Three 12 mm steel balls carry a hand-moved positioning plate, each rolling between one of these discs in the aluminium base and another in the aluminium plate above it. A disc sits in a recess Ø30 and 4.5 mm deep, with its rolling face 1.5 mm inside the mouth; the plate moves up to 7 mm from its middle in every direction, and the ball half as far. Plate, table and workholder weigh about 7 kg, which I count as resting on one ball at worst, and the hand must feel no notch after years in a clean, dry room; at six per machine, 900 discs are needed a year.

Contact pressure decides the material. With 7 kg, or 70 N, on one 12 mm ball, steel on steel sees (6 × 70 × 115,000² / (π³ × 6²))^⅓ = 1,700 MPa. Bare aluminium would dent under such a ball, and the hand would feel each dent. Bearing steel 100Cr6, hardened right through, carries it.

The disc is turned from bar, hardened, then ground and lapped on both faces, so it can't be fitted wrong side up. It is 3 mm thick, which brings the rolling face to 1.5 mm below the mouth of the 4.5 mm recess. The ball uses only a circle 7 mm across, so the diameter simply follows the seat: 29.92 mm slips into the Ø30 recess and leaves 0.04 mm all round for glue. Chamfers of 0.3 mm keep the edges off the corner of the recess, so that the disc lies flat.

CAD program (CadQuery, mm):

```python
"""Race pad."""

import cadquery as cq

PAD_D = 30
PAD_T = 3


def make_race_pad():
    """Hardened, lapped disc on which a ball of the manipulator rolls."""
    return (
        cq.Workplane("XY")
        .circle((PAD_D - 0.08) / 2)
        .extrude(PAD_T)
        .edges("%CIRCLE")
        .chamfer(0.3)
    )


result = make_race_pad()
```
